In a vacuum interrupter, a thin metal bellows seals the moving contact's stem. The arc throws off metal vapour, which must not settle on the folds. This piece rides on the stem and guards them.

Distances run from the stem's collar, away from the contact, with the contacts open.

- Stem 22 mm; the collar that the piece sits against is 28 mm across.
- The bellows, 40 mm outside and 29 mm inside, is joined gas-tight to this piece and runs to an end wall 55 mm from the collar.
- A fixed shield of 58 mm bore surrounds the stem and ends at 15 mm. The two must not touch.
- The stem moves 9 mm toward the contact on closing and up to 1.5 mm the other way past open.
- High vacuum; furnace brazing; 12 kV, so no sharp edges.
- 9,000 a year.

The bellows needs a flat seat and a wall round its first folds, which makes a cup. Stainless 304 stands the furnace and is non-magnetic.

The cup is 48 mm outside, 46 mm inside and 20 mm deep, in 1 mm sheet. It clears the bellows by 3 mm and the fixed shield by 5 mm all round. When open, its rim stands 5 mm beyond the fixed shield's end, and vapour coming through the gap has no straight way to the folds inside the cup. It still stays 35 mm from the end wall.

The 3 mm inside radius leaves a flat floor exactly 40 mm across, as wide as the bellows. The hole is 22.1 mm, a narrow gap for braze on the stem.

A blank of about 77 mm draws to this cup in one step, at a ratio of 1.6. Then it is trimmed and pierced, and electropolishing rounds the rim.

CAD program (build123d, mm):

```python
"""Bellows shield."""

import math
from build123d import *

def polar(radius, angle, centre=(0, 0)):
    return (centre[0] + radius * math.cos(math.radians(angle)), centre[1] + radius * math.sin(math.radians(angle)))


def heading(a, b):
    return math.degrees(math.atan2(b[1] - a[1], b[0] - a[0]))


STEM_D = 22
SHIELD_T = 1
BRAZE_GAP = 0.1
BELLOWS_D = 40


def outline(*corners, mode=Mode.ADD):
    """A polygon in the open sketch; a corner (x, y, r) is rounded to r."""
    points, path = [Vector(c[0], c[1]) for c in corners], []
    for k, corner in enumerate(corners):
        here = points[k]
        if len(corner) < 3 or not corner[2]:
            path.append([here])
            continue
        back, on = (points[k - 1] - here).normalized(), (points[(k + 1) % len(points)] - here).normalized()
        half = math.radians(back.get_angle(on)) / 2
        leg, sag = corner[2] / math.tan(half), corner[2] / math.sin(half) - corner[2]
        path.append([here + back * leg, here + (back + on).normalized() * sag, here + on * leg])
    edges = []
    for run, following in zip(path, path[1:] + path[:1]):
        if len(run) == 3:
            edges.append(Edge.make_three_point_arc(*run))
        if (following[0] - run[-1]).length > 1e-6:
            edges.append(Edge.make_line(run[-1], following[0]))
    add(Face(Wire(edges)), mode=mode)


def bent_strip(line, thickness, radius):
    """The section of a strip bent along its middle line, in the open sketch."""
    left, right = [], []
    for k, point in enumerate(line):
        before = heading(line[k - 1], point) if k else heading(point, line[1])
        turn = (heading(point, line[k + 1]) - before + 180) % 360 - 180 if k < len(line) - 1 else 0
        reach = thickness / 2 / math.cos(math.radians(turn / 2))
        left.append((*polar(reach, before + turn / 2 + 90, point), turn and radius + thickness * (turn < 0)))
        right.append((*polar(reach, before + turn / 2 - 90, point), turn and radius + thickness * (turn > 0)))
    outline(*right, *reversed(left))


def drawn(line, thickness, radius=3):
    with BuildPart() as part:
        with BuildSketch(Plane.XZ):
            bent_strip(line, thickness, radius)
        revolve(axis=Axis.Z)
    return part.part


wall = BELLOWS_D / 2 + 3.5

result = drawn([((STEM_D + BRAZE_GAP) / 2, SHIELD_T / 2), (wall, SHIELD_T / 2), (wall, 20)], SHIELD_T)
```
